- 400 a year, for the foot of an industrial robot. It closes the electronics room and carries what plugs in or is pressed there.
- Datum: panel centre, x to the right, y up, seen from outside.
- Room window 194 × 124 mm; M6 threads at (±106, ±70); a foam cord runs round it on 208 × 138 mm with 21 mm corners.
- Power socket at (20, −2): cut-out 112 × 35 mm, M4 screws on 130 × 32 mm.
- Signal socket at (−74, −2), thread M20 × 1.5.
- Six buttons at y = 47, x = ±18, ±42, ±66. Their sealing boots suit 11 mm holes in a 6 mm wall.
- Button board behind: M3 at x = −84, 0, 84 and y = 29, 53.
- Guard over the buttons: M4 at (±83, 41).
- Electronics tray behind: M6 at (±60, −37), earth screw at (0, −37).
- Plugs are pulled by hand; IP67 wanted.

Sockets, buttons and boards all hang on this one plate, so the whole unit can be built on the bench and drawn out through the window for repair. It is laser-cut from mild steel, tapped in a jig, tumbled and zinc plated, which also gives the earth screw bare metal to bite on.

The button boots ask for 6 mm. That thickness also gives four turns of thread to the M20 × 1.5 signal socket and a full diameter to the M6 screws, so no loose nuts lie behind the panel.

The outline is 230 × 156 mm with 6 mm corners. It covers the foam cord all round and leaves the four corner screws outside the cord, where their holes cannot leak into the room. The threads inside the cord go right through, so their screws need sealing thread lock.

CAD program (CadQuery, mm):

```python
"""Connector panel."""

import cadquery as cq

CLEAR = {6: 6.6}

PANEL = (230, 156, 6)
PANEL_SCREWS = (212, 140)
POWER_SOCKET_AT = (20, -2)
POWER_CUTOUT = (112, 35)
POWER_SCREWS = (130, 32)
SIGNAL_SOCKET_AT = (-74, -2)
BRAKE_BOARD_AT = (0, 41)
BRAKE_BOARD_HOLES = [(x, y) for x in (-84, 0, 84) for y in (-12, 12)]
BUTTONS = [(x, 6) for x in (-66, -42, -18, 18, 42, 66)]
BOOT_HOLE = 11
BUTTON_GUARD_SCREWS = [(-83, 41), (83, 41)]
TRAY_SCREWS = [(-60, -37), (60, -37)]
EARTH_AT = (0, -37)

panel = (
    cq.Workplane("XY")
    .box(*PANEL, centered=(True, True, False))
    .edges("|Z")
    .fillet(6)
)

panel = (
    panel.faces(">Z")
    .workplane(origin=(0, 0, 0))
    .rarray(*PANEL_SCREWS, 2, 2)
    .hole(CLEAR[6])
)

# power socket
panel = (
    panel.faces(">Z")
    .workplane(origin=(*POWER_SOCKET_AT, 0))
    .placeSketch(cq.Sketch().rect(*POWER_CUTOUT).vertices().fillet(2))
    .cutThruAll()
    .faces(">Z")
    .workplane(origin=(*POWER_SOCKET_AT, 0))
    .rarray(*POWER_SCREWS, 2, 2)
    .hole(4)
)

# brake board
panel = (
    panel.faces(">Z")
    .workplane(origin=(*BRAKE_BOARD_AT, 0))
    .pushPoints(BUTTONS)
    .hole(BOOT_HOLE)
    .faces(">Z")
    .workplane(origin=(*BRAKE_BOARD_AT, 0))
    .pushPoints(BRAKE_BOARD_HOLES)
    .hole(3)
)

# button guard, signal socket, tray and earth
result = (
    panel.faces(">Z")
    .workplane(origin=(0, 0, 0))
    .pushPoints(BUTTON_GUARD_SCREWS)
    .hole(4)
    .faces(">Z")
    .workplane(origin=(0, 0, 0))
    .pushPoints([SIGNAL_SOCKET_AT])
    .hole(20)
    .faces(">Z")
    .workplane(origin=(0, 0, 0))
    .pushPoints(TRAY_SCREWS + [EARTH_AT])
    .hole(6)
)
```
